This half of a needle holder's lock sits on one handle and catches a flap on the other. One squeeze latches it, the next frees it.

Datum is the seat's floor midway between its two pins, x toward the working end, z off the seat. The seat is 4.1 mm wide, from x -5 to 8, with 1 mm pins at x ±2.7; beyond it the floor is 0.9 higher. At about x 11 to 15 the handles' stop stands on that floor, from y -0.1 outward on the -y side; the hook must pass beside it. The flap is 0.3 thick, at x 21 to 24, leaning 40 degrees from upright. Its lower edge is 1.5 beside the centre line, its upper edge 0.4, both on the +y side.

With the jaws just shut, the lower edge is at z 5.6. It descends up to 4 mm, should latch after about 2 and be free after 3.3, then rise on the other side. The opposite handle comes down to z 6.2. Latched, the flap pulls up with at most 7 N. Sideways give: about 0.8 mm. Steam at 134 °C; 1,500 yearly.

The hook must give sideways yet hold upward, so it is a blade on edge: 420 stainless strip 0.3 mm thick, laser cut, folded up from its foot, then brazed and hardened with the handle. At the root it is 2 mm high: 7 N × 17 mm / 0.2 mm³ is about 600 MPa, under half of yield. Its sideways bending is still to be tested.

The roof stands 35 degrees from upright, so the flap slides down it under a light squeeze. A short lip then holds it. The wall below is 1.2 mm long and leans 50 degrees from upright, which keeps one squeeze from running on to release.

The cam reaches 2.5 mm past the blade's end, so the flap can pass beneath it and rise behind. Its top is at 5.8 mm, clear of the other handle, and the blade's lower edge runs 0.6 mm above the floor from x 12 on, and 0.35 mm above it at the seat's end. Two 1.05 mm holes fit the pins.

The part in FreeCAD (millimetres):

```python
"""Catch hook."""

import math

import FreeCAD as App
import Part
from FreeCAD import Vector

PAD_DEEP = 1.5
BRAZE = 0.05
REACH = 23
CATCH_DEEP, CATCH_T, CATCH_R = 2.4, 0.3, 0.45
FOOT, FOOT_HALF = 4, 1.5  # half its length, half its width
STUD_D, STUD_X = 1, 2.7  # two studs are left standing in the seat; they locate the foot, which is brazed down
BLADE_Y = 1.5  # the blade is folded up from its foot, not twisted
HOOK_L = 4
HOOK_KNEE = 3.35
HOOK_LEAN, HOOK_WALL, HOOK_ROOF, HOOK_LIP = 50, 1.2, 35, 0.35  # a steep roof lets the flap in lightly, a long flat wall holds it back from release
ROOT_R, THROAT_R, HEEL_GAP = 1, 0.55, 0.6  # round reliefs at foot and cam; the hook's heel swings clear of its pad
BLADE_LOW = CATCH_DEEP - PAD_DEEP + HEEL_GAP
BLADE_ROOT = [(FOOT, 2.9), (-FOOT, 1.4), (-FOOT, 0), (FOOT, 0), (FOOT, 1, ROOT_R), (12, BLADE_LOW)]
HOOK_SIDE = [*BLADE_ROOT, (20.5, BLADE_LOW), (20.5, 2.7), (19.9, 2.7, THROAT_R), (19.9, 3.9, THROAT_R), (20.5, 3.9), (REACH - HOOK_L, 5.7), (12, 4.1)]
STUDS = [(-STUD_X, 0), (STUD_X, 0)]


def rounded_polygon(corners, y):
    """A corner's third number is its radius."""
    points = [Vector(corner[0], y, corner[1]) for corner in corners]
    bends = []
    for i, corner in enumerate(corners):
        point = points[i]
        if len(corner) == 2:
            bends.append([point])
            continue
        radius = corner[2]
        back = (points[i - 1] - point).normalize()
        ahead = (points[(i + 1) % len(points)] - point).normalize()
        half = back.getAngle(ahead) / 2
        trim = radius / math.tan(half)
        middle = point + (back + ahead).normalize() * (radius / math.sin(half) - radius)
        bends.append([point + back * trim, middle, point + ahead * trim])
    edges = []
    for i, bend in enumerate(bends):
        edges.append(Part.LineSegment(bends[i - 1][-1], bend[0]).toShape())
        if len(bend) == 3:
            edges.append(Part.Arc(*bend).toShape())
    return Part.Face(Part.Wire(edges))


def line(start, length):
    """Start, middle and end of a straight piece, each as (y, z, heading in degrees)."""
    y, z, heading = start
    a = math.radians(heading)
    return [(y + d * math.cos(a), z + d * math.sin(a), heading) for d in (0, length / 2, length)]


def arc(start, radius, turn):
    """Start, middle and end of a bend; a positive turn goes left."""
    y, z, heading = start
    stations = []
    for t in (0, turn / 2, turn):
        chord = 2 * radius * math.sin(math.radians(abs(t) / 2))
        a = math.radians(heading + t / 2)
        stations.append((y + chord * math.cos(a), z + chord * math.sin(a), heading + t))
    return stations


def catch_section(knee, lean, wall, hooked):
    """The strip's middle line across a catch half. From the wall on it is the cam: a tilted flap, or a hook as here."""
    r = CATCH_R + CATCH_T / 2
    foot = line((-FOOT_HALF, CATCH_T / 2, 0), FOOT_HALF + BLADE_Y - r)
    fold = arc(foot[-1], r, 90)
    blade = line(fold[-1], knee - CATCH_T / 2 - r)
    bend = arc(blade[-1], r, lean)
    cam = [line(bend[-1], wall)]
    if hooked:
        back = arc(cam[0][-1], r, -90 - lean)
        roof = arc(back[-1], r, HOOK_ROOF - 90)
        cam += [back, roof, line(roof[-1], HOOK_LIP)]
    return [foot, fold, blade, bend], cam


HOOK_SECTION = catch_section(HOOK_KNEE, HOOK_LEAN, HOOK_WALL, hooked=True)


def strip(pieces, length):
    """The sheet along a middle line, running back from the catch's tip."""

    def beside(station, offset):
        y, z, heading = station
        a = math.radians(heading)
        return Vector(REACH, y - offset * math.sin(a), z + offset * math.cos(a))

    def draw(piece, offset):
        start, middle, end = piece
        if start[2] == end[2]:
            return Part.LineSegment(beside(start, offset), beside(end, offset)).toShape()
        return Part.Arc(beside(start, offset), beside(middle, offset), beside(end, offset)).toShape()

    half = CATCH_T / 2
    first, last = pieces[0][0], pieces[-1][-1]
    edges = [draw(piece, half) for piece in pieces]
    edges.append(Part.LineSegment(beside(last, half), beside(last, -half)).toShape())
    edges += [draw(piece[::-1], -half) for piece in reversed(pieces)]
    edges.append(Part.LineSegment(beside(first, -half), beside(first, half)).toShape())
    return Part.Face(Part.Wire(edges)).extrude(Vector(-length, 0, 0))


def catch_half(blade, cam, side_view, cam_length):
    side = rounded_polygon(side_view, -2 * BLADE_Y).extrude(Vector(0, 4 * BLADE_Y, 0))
    holes = [Part.makeCylinder((STUD_D + BRAZE) / 2, CATCH_T, Vector(x, y, 0)) for x, y in STUDS]
    return (
        strip(blade + cam[:2], FOOT + REACH)
        .common(side)
        .fuse(strip(cam, cam_length))
        .cut(Part.makeCompound(holes))
        .removeSplitter()
    )


result = catch_half(*HOOK_SECTION, HOOK_SIDE, HOOK_L)
Part.show(result)
```
